Needed: a lid for the underside of a small slide mechanism in a toy robot's shoulders. It keeps the moving parts in during assembly and in use. Datum: midway between the arm pivots at the slide's centre level, x forward, z up, in mm.

- Frame above: its walls end at z −3.5. Two 2.5 mm pegs reach down to z −5.2 at (−11.6, ±10.9), and two screw bosses end at z −3.5 at (7.2, ±10.3). They take thread-forming screws 2.6 × 8 with 4.9 mm heads.
- Yoke: acetal, 11.6 wide, underside at z −4.8, front edge moving forward to x 4.6. It slides on this part.
- Roller: 8 across and 3 wide, centred at z 0, moving between x 8 and 13.
- Tappet, which carries the roller: PA6, 6.5 wide, underside at z −3.35. Its front end slides on this part's upper face.
- Two return springs, 5.4 across, at y ±18.5, x −14.5 to −7.6. They must not drop out.
- Load: under 10 N downward. Greased.
- 100,000 a year.

Little force reaches this lid, so plain ABS is enough, and greased acetal slides well on it. It is a flat moulding of 24.7 × 46 mm and 1.7 mm thick, wide enough to close the pockets of both springs.

The yoke hangs 1.3 mm below the frame's walls. For it I sink a trough 11.9 mm wide, whose floor lies 0.15 mm under the yoke. The trough is open at the rear, where the yoke runs out, and ends just beyond its foremost position. Its floor is 1.6 mm thick and shows as a shallow hump below.

The roller reaches 0.5 mm lower than the lid's upper face. A notch 3.5 mm wide, open to the front edge, clears it.

Two 2.6 mm holes with chamfers drop over the frame's pegs and place the rear end. Two screws at the front then hold the lid, so it needs only two.

CAD program (FreeCAD, mm):

```python
"""The slide mechanism's lid. It closes the frame from below, and bears yoke, tappet and return springs.

It is drawn in the robot's own frame, x forward and z up: the brief's datum lies at (-1, 0, 146.3).
"""

import FreeCAD as App
import Part
from FreeCAD import Vector

RIB = 1.2
PLAY = 0.25  # on each side of the roller
SEAT = 0.1  # between the yoke's foremost position and the trough's end
LEAD_IN = 0.4  # the chamfer at the mouth of a bore
CLEAR_D = 2.9
SLIDE_Z, SLIDE_HALF, SLIDE_PLAY = 146.3, 3.35, 0.15  # the slide's level and half height
COVER_Z = SLIDE_Z - SLIDE_HALF - SLIDE_PLAY
COVER_T = 1.7
BEAM_RIB = 1.6
COVER_FRONT = 8.6
COVER_SCREW = (6.2, 10.3)
COVER_PEG = (-12.6, 10.9)
COVER_PEG_D = 2.6
GRIP_PIN = (-5.9, 10.3)
GRIP_PIN_D = 4.4
TAPPET_HALF = 3.25
CAM_ROLLER_W = 3
YOKE_WALL = 2.4
YOKE_FLOOR_T = 1.3
YOKE_WING_T = 3
GIVE_RANGE = (-2.8, 4.3)
YOKE_HALF, YOKE_FRONT = TAPPET_HALF + SLIDE_PLAY + YOKE_WALL, GRIP_PIN[0] + GRIP_PIN_D / 2 + YOKE_WING_T
YOKE_STOP_X = YOKE_FRONT + GIVE_RANGE[1]
RETURN_X = (-15.5, -8.6)
RETURN_Y = 18.5
RETURN_POCKET = (3.9, 2.9)


def block(x0, x1, half, z0, z1):
    """A box from x0 to x1 and z0 to z1, reaching half to each side of the middle."""
    return Part.makeBox(x1 - x0, 2 * half, z1 - z0, Vector(x0, -half, z0))


def post(spot, d, z0, z1):
    """A round of diameter d from z0 up to z1."""
    return Part.makeCylinder(d / 2, z1 - z0, Vector(spot[0], spot[1], z0))


def lead_in(spot, d, mouth, size=LEAD_IN):
    """The chamfer at the mouth of a bore that runs down."""
    height = size + 0.2
    return Part.makeCone(d / 2 + size, d / 2 + size - height, height, Vector(spot[0], spot[1], mouth), Vector(0, 0, -1))


def both_hands(spot):
    return [(spot[0], side * spot[1]) for side in (-1, 1)]


def cover_half():
    return RETURN_Y + RETURN_POCKET[1] + BEAM_RIB


def roller_notch(z0, z1):
    return block(YOKE_STOP_X + RIB, 20, CAM_ROLLER_W / 2 + PLAY, z0, z1)


def cover_trough(grow=0.0):
    half, floor = YOKE_HALF + SLIDE_PLAY + grow, COVER_Z - YOKE_FLOOR_T - SLIDE_PLAY - grow
    return block(RETURN_X[0] - 4, YOKE_STOP_X + SEAT + min(grow, RIB - SEAT), half, floor, COVER_Z)


back, under = RETURN_X[0] - 0.6, COVER_Z - COVER_T
cover = block(back, COVER_FRONT, cover_half(), under, COVER_Z)
upright = [e for e in cover.Edges if e.BoundBox.ZLength > COVER_T / 2]
cover = cover.makeFillet(1, upright)
cover = cover.fuse(cover_trough(BEAM_RIB).common(block(back, COVER_FRONT, cover_half(), under - 5, COVER_Z))).removeSplitter()

cuts = [cover_trough(), roller_notch(under - 5, COVER_Z)]
cuts += [post(spot, CLEAR_D, under - 1, COVER_Z + 1) for spot in both_hands(COVER_SCREW)]
for spot in both_hands(COVER_PEG):
    cuts += [post(spot, COVER_PEG_D, under - 1, COVER_Z + 1), lead_in(spot, COVER_PEG_D, COVER_Z)]
for tool in cuts:
    cover = cover.cut(tool)

result = cover.removeSplitter()
Part.show(result)
```
